- Connects the bearing housing of a concrete-milling head to the flange plate by which the head hangs.
- Datum: the milling wheel's axis; x forward, heights upward, widths from the housing's middle.
- Below: the housing's flat top at height 125, from x = -125 to 68, 145 mm wide. It is a welded joint.
- Above: the flange's underside at height 388, from x = -228 to 42, 230 mm wide. Its M16 bolts stand at x = -203, -93 and 17, 92 mm to each side, and need room for a socket.
- A lifting lug is welded on the front, a water nozzle on the back.
- Load: up to 23 kN at the cutting circle, 260 mm from the axis and 191 mm to one side of the middle.
- Wet concrete slurry. 120 a year.

The force acts far below the flange and off to one side, so the neck is bent and twisted together. A closed section takes both. I use an S355 box, 150 × 130 × 8 mm. Hollow section isn't stocked in that size, so two channels are pressed from 8 mm plate and butt-welded through their full thickness along the middles of the 150 mm sides, where the fore-and-aft bending is least. The plate must be S355MC, which bends to the drawn inner radius of 8 mm; ordinary S355 needs about twice that, or it may crack at the corners. Then the box is sawn.

At the flange the bending is 23 kN × 0.648 m = 15 kNm. With 171 cm³ that is about 87 MPa. The twist, 23 kN × 0.191 m, adds some 16 MPa of shear.

The 130 mm side lies across: it leaves 7.5 mm of ledge for the weld on each side of the housing, and 27 mm from the wall to the bolts' centres. The 150 mm side lies fore and aft, where the bending is greatest.

The flange sits further back than the housing, so the neck leans by 12°. Both ends get the same 12° mitre, parallel to each other and 269 mm apart along the axis; one saw setting cuts both.

Behind, the leaning neck leaves only 4 mm of ledge on the housing, too little for a fillet as thick as the wall. So the rear wall's lower edge is bevelled after sawing, at 45° to the housing, and the weld goes through the wall. The bevel takes 7 of the 8 mm and reaches 9 mm up the outside; the 1 mm left inside stands on the housing and melts into the first run.

The part in FreeCAD (millimetres):

```python
"""Neck. A box section along z, mitred alike at both ends; the rear wall's lower edge is bevelled for its weld.
The origin is the middle of the lower end, which the brief's datum puts at x = -44 and height 125; z leans back by 12 degrees."""

import math
import FreeCAD as App
import Part
from FreeCAD import Vector

CHEEK_T = 25
ADAPTER_BASE = -305
NECK_FLANGE_T = 20
NECK_LEAN = 12
NECK_SECTION, NECK_WALL = (150, 130), 8
BEVEL, BEVEL_LAND = 45, 1  # the bevel's angle to the housing, and what it leaves of the wall's thickness
WHEEL_AT = (228, -738)
HOUSING = 125


def cos(degrees):
    return math.cos(math.radians(degrees))


def tan(degrees):
    return math.tan(math.radians(degrees))


def oblong(x0, x1, y0, y1, z0, z1, r):
    """A box whose upright edges are rounded by r."""
    box = Part.makeBox(x1 - x0, y1 - y0, z1 - z0, Vector(x0, y0, z0))
    return box.makeFillet(r, [e for e in box.Edges if e.BoundBox.ZLength > 1])


NECK_HEIGHT = ADAPTER_BASE - CHEEK_T - NECK_FLANGE_T - WHEEL_AT[1] - HOUSING
NECK_LENGTH = NECK_HEIGHT / cos(NECK_LEAN)

w, h = NECK_SECTION
rise = w * tan(NECK_LEAN)
root = NECK_WALL - BEVEL_LAND - w / 2  # the bevel runs up and back from here
root_z = -root * tan(NECK_LEAN)

outer = oblong(-w / 2, w / 2, -h / 2, h / 2, -w, NECK_LENGTH + w, 2 * NECK_WALL)
inner = oblong(NECK_WALL - w / 2, w / 2 - NECK_WALL, NECK_WALL - h / 2, h / 2 - NECK_WALL, -w, NECK_LENGTH + w, NECK_WALL)

side = [
    (-w, root_z + (root + w) * tan(BEVEL + NECK_LEAN)),
    (root, root_z),
    (w, -rise),
    (w, NECK_LENGTH - rise),
    (-w, NECK_LENGTH + rise),
]
outline = Part.makePolygon([Vector(x, h, z) for x, z in side + side[:1]])
mitres = Part.Face(outline).extrude(Vector(0, -2 * h, 0))

neck = outer.cut(inner).common(mitres)

result = neck
Part.show(result)
```
